- Hangs under a lifting plate and holds the end of a scissor arm; two a robot, 3,000 a year.
- Datum: the plate's underside, and the pivot axis 16 mm below it. y runs forward from that axis; x is measured from the arm's middle.
- The pivot is a 13.95 mm pin along x, held by a 22 mm cap at each end.
- The arm's boss is 26 mm across and 20 wide, with 1.2 mm of running gap on each side. The arm leaves it forward and down, at 10.5 to 42.6 degrees.
- The plate has countersunk holes for M5 screws at x ±19.5, y ±14.
- Load: 392 N down if a tote lands on one corner. It may also pull upward, when a tote's contents lie far forward.

The pull can go both ways, so the pin needs closed eyes and not a saddle. I mill the clevis from a block of 6061-T6. At 3,000 a year a die would save little on so plain a shape, and both eyes can be drilled and reamed in line.

The slot is 22.4 mm wide, the boss with its two gaps. It is open to the front and right through the height, so the arm swings freely. Behind the boss it ends 17 mm from the axis, 4 mm clear, and a 5 mm web ties the two sides together. Corners of 4.5 mm radius suit the cutter.

The sides are 16.8 mm thick. That gives room for M5 threads 12 mm deep ahead of and behind the pin, with at least 4.5 mm of metal between each thread and the bore. At 30 mm high, the block keeps 7 mm under the eyes.

The model, in FreeCAD:

```python
"""Clevis, drawn upside down: z = 0 is the face that bears on the plate, and z points down."""

import math
import FreeCAD as App
import Part
from FreeCAD import Vector

PIN_DROP = 16
BOSS_W = 20
GAP = 1.2
ROD_D = 14
CLEVIS_W, CLEVIS_Y, CLEVIS_H, CLEVIS_SLOT_Y, CLEVIS_SLOT_R = 56, (-22, 20), 30, -17, 4.5
CLEVIS_SCREWS = [(x, y) for x in (-19.5, 19.5) for y in (-14, 14)]
PITCH = {3: 0.5, 4: 0.7, 5: 0.8, 6: 1, 8: 1.25}
UP = Vector(0, 0, 1)


def tapped(at, along, size, thread):
    """A tapped hole: the drill goes two pitches deeper than the thread."""
    d = round(size - PITCH[size], 2)
    depth = thread + 2 * PITCH[size]
    start = at - along * 0.5
    return [Part.makeCylinder(d / 2, depth + 0.5, start, along),
            Part.makeCylinder(size / 2, thread + 0.5, start, along)]


def reamed(at, along, d, depth):
    """An H7 seat with a lead-in."""
    sink = d + 1
    return [Part.makeCylinder(d / 2, depth + 0.5, at - along * 0.5, along),
            Part.makeCone(sink / 2, d / 4, sink / 2 - d / 4, at, along)]


def rounded_polygon(points):
    """A face through corners (u, v, radius)."""
    corners = [Vector(u, v, 0) for u, v, radius in points]
    arcs = []
    for i, corner in enumerate(corners):
        r = points[i][2]
        before = (corners[i - 1] - corner).normalize()
        after = (corners[(i + 1) % len(corners)] - corner).normalize()
        half_angle = before.getAngle(after) / 2
        setback = r / math.tan(half_angle)
        inward = (before + after).normalize()
        middle = corner + inward * (r / math.sin(half_angle) - r)
        arcs.append((corner + before * setback, middle, corner + after * setback))
    edges = []
    for i, (start, middle, end) in enumerate(arcs):
        edges.append(Part.LineSegment(arcs[i - 1][2], start).toShape())
        edges.append(Part.Arc(start, middle, end).toShape())
    return Part.Face(Part.Wire(edges))


CLEVIS_GAP = BOSS_W + 2 * GAP
CLEVIS_TAPS = [tool for x, y in CLEVIS_SCREWS for tool in tapped(Vector(x, y, 0), UP, 5, 12)]
CLEVIS_BORE = reamed(Vector(CLEVIS_W / 2, 0, PIN_DROP), Vector(-1, 0, 0), ROD_D, CLEVIS_W + 2)


def clevis_plan():
    half, (back, front) = CLEVIS_W / 2, CLEVIS_Y
    return rounded_polygon([(-half, back, 2), (half, back, 2), (half, front, 2), (CLEVIS_GAP / 2, front, 1), (CLEVIS_GAP / 2, CLEVIS_SLOT_Y, CLEVIS_SLOT_R),
                            (-CLEVIS_GAP / 2, CLEVIS_SLOT_Y, CLEVIS_SLOT_R), (-CLEVIS_GAP / 2, front, 1), (-half, front, 2)])


part = clevis_plan().extrude(UP * CLEVIS_H)
part = part.cut(CLEVIS_TAPS + CLEVIS_BORE)

result = part
Part.show(result)
```
